Two rail frames rise and fall together in a palletizer, and at the rear a cross piece must hold them at their distance. It fits between end plates 136 mm high and 160 mm wide, whose facing sides are 2,038 mm apart. The head turns in front of it and, with its end jaws fully open, reaches to 60 mm from its axis. A sensor distributor, 174 x 40 mm, sits on top, centred 780 mm left of the middle, with two M6 screws 154 mm apart. The turning drive can push the rails apart or together with 1.25 kN. Six are needed a year, in a dusty hall.

The axial load is small, so stiffness and room decide the shape. A 120 x 60 x 5 mm hollow section stands upright between the end plates. Its front face is 30 mm from the axis, 30 mm clear of the head. The 120 mm height leaves 8 mm of end plate above and below for the weld.

The section has roughly 1,700 mm² of steel, so 1.25 kN causes less than 1 MPa. Being closed, it also resists twist between the two rail frames, which a flat bar would not.

The tube is S235, sawn to 2,038 mm. Two M6 holes, 703 and 857 mm left of the middle, are drilled and tapped through the top wall in a jig. The 60 mm top gives the 40 mm distributor a full seat. The tie is painted after welding.

The part in build123d (millimetres):

```python
"""Back tie."""

from functools import cache
from build123d import *

SIDES = (-1, 1)
RAIL_X = 1040
LOWER_WALL = 6
HUB_X = -780
HUB_L = 174
BACK_TIE_H = 120
BACK_TIE_W = 60
BACK_TIE_WALL = 5
BACK_END_T = 15


def box_tube(w, h, wall, length):
    """A hollow section along X, w along Y and h along Z, with the corners of EN 10219."""
    with BuildPart() as tube:
        with BuildSketch(Plane.YZ):
            RectangleRounded(w, h, 2 * wall)
            RectangleRounded(w - 2 * wall, h - 2 * wall, wall, mode=Mode.SUBTRACT)
        extrude(amount=length / 2, both=True)
    return tube.part


HUB_SCREWS = [HUB_X + s * (HUB_L / 2 - 10) for s in SIDES]


@cache
def make_back_tie():
    with BuildPart() as tie:
        add(box_tube(BACK_TIE_W, BACK_TIE_H, BACK_TIE_WALL, 2 * (RAIL_X - LOWER_WALL - BACK_END_T)))
        with Locations(*[(x, 0, BACK_TIE_H / 2) for x in HUB_SCREWS]):
            Hole(6 / 2, 2 * BACK_TIE_WALL)
    return tie.part


result = make_back_tie()
```
